Each end of a linear guide block has a plastic G1/8 grease port, which needs a closure that a fitter can swap for a nipple with a hand key. Taking the outer face of the 1.5 mm steel scraper as datum, the port's mouth lies 1.5 mm in, on a neck 13 mm across, and its thread runs 13.6 mm further; the closure passes a 10.2 mm hole in the scraper and must clamp it against that neck at about 1 Nm. It may stand out by 15 mm, among hot chips, coolant and grit, has to hold grease at 2 bar, and is needed 40,000 times a year.

Hot chips land on the exposed head, so the plug is steel. Cold heading forms head and hexagon socket together, where a turned plug would still need its socket broached; the G1/8 thread is then rolled.

The head is 12 mm across. It overlaps the scraper's 10.2 mm hole by 0.9 mm all round and stays within the 13 mm neck, so the scraper is clamped directly on the port. The thread stops 1.4 mm below the head, inside the scraper's 1.5 mm, and lets the head seat.

The shank is 14 mm long and enters the port by 12.5 mm, 1.1 mm short of the thread's end, so it can't bottom before the head clamps. Grease pushes on it with only 0.2 × 74 = 15 N. A parallel thread doesn't seal by itself, so it is precoated, which also locks it.

The socket takes a 5 mm key and is 3.5 mm deep in a 5 mm head. The head's outer edge is rounded by 2.2 mm.

CAD program (OpenSCAD, mm):

```openscad
// Port plug.

$fn = 96;

PORT_D = 9.73;
PLUG_HEAD_D = 12;
PLUG_HEAD_H = 5;
PLUG_ROUND = 2.2;
PLUG_L = 14;
PLUG_KEY = 5;
PLUG_SOCKET = 3.5;
PLUG_POINT = 0.6;

eps = 0.01;

module plug_profile() {
    polygon(concat(
        [
            [0, -PLUG_L],
            [PORT_D / 2 - PLUG_POINT, -PLUG_L],
            [PORT_D / 2, -PLUG_L + PLUG_POINT],
            [PORT_D / 2, 0],
            [PLUG_HEAD_D / 2, 0]
        ],
        // rounded rim of the head
        [for (i = [0 : 24])
            let (a = i * 90 / 24)
            [PLUG_HEAD_D / 2 - PLUG_ROUND + PLUG_ROUND * cos(a),
             PLUG_HEAD_H - PLUG_ROUND + PLUG_ROUND * sin(a)]],
        [[0, PLUG_HEAD_H]]
    ));
}

module plug() {
    difference() {
        rotate_extrude() plug_profile();

        // hex socket, PLUG_KEY across the flats
        translate([0, 0, PLUG_HEAD_H - PLUG_SOCKET])
            cylinder(d = PLUG_KEY / cos(30), h = PLUG_SOCKET + eps, $fn = 6);
    }
}

plug();
```
